A pair of thin ball bearings sits on a hollow spindle, and their inner rings must be clamped endwise. The same job occurs at four wheels and at the camera neck of a small rover.

- The spindle ends in an M30 by 0.75 thread.
- The nut bears on a ground washer, 30 by 34 mm.
- A ring with a 39 mm bore surrounds the nut, turns against it and must not be touched.
- At the neck, the next part sits 5 mm beyond the washer.
- The worst thrust is 80 N, besides the clamping force.
- It is tightened from the end, by hand, inside that 39 mm bore.
- Yearly need: fifteen.

Space decides this one. With 39 mm around it, I make the nut 36 mm across, which leaves 1.5 mm all round. That is too little for a hook spanner, so it gets two flats 34 mm apart, and a tube key slips over it from the end.

It is 4 mm thick, which keeps 1 mm off the next part at the neck and still gives five turns of thread. These have about π × 30 × 4 / 2 = 190 mm² in shear, so 80 N is nothing; even 2 kN of clamping would make only 11 MPa.

It is 7075, turned and threaded on the end of a tube so that little metal is wasted, then parted off. The flats are milled with the nut on edge. Both faces have a 0.3 mm chamfer outside, so either can go against the washer.

The part in FreeCAD (millimetres):

```python
"""Ring nut."""

import FreeCAD as App
import Part
from FreeCAD import Vector

BIG_ID = 30
NUT_W = 4
BIG_NUT_OD = 36


def nut_section(thread, outer):
    """Half section of a turned piece."""
    chamfer = 0.3
    # On the +Y side, so that the flats cut away the outer seam
    points = [
        Vector(0, thread / 2, 0),
        Vector(0, outer / 2 - chamfer, 0),
        Vector(0, outer / 2, chamfer),
        Vector(0, outer / 2, NUT_W - chamfer),
        Vector(0, outer / 2 - chamfer, NUT_W),
        Vector(0, thread / 2, NUT_W),
    ]
    return Part.Face(Part.makePolygon(points + points[:1]))


thread = BIG_ID
outer = BIG_NUT_OD

nut = nut_section(thread, outer).revolve(Vector(0, 0, 0), Vector(0, 0, 1), 360)
flats = Part.makeBox(2 * outer, outer - 2, NUT_W, Vector(-outer, -(outer - 2) / 2, 0))

result = nut.common(flats)
Part.show(result)
```
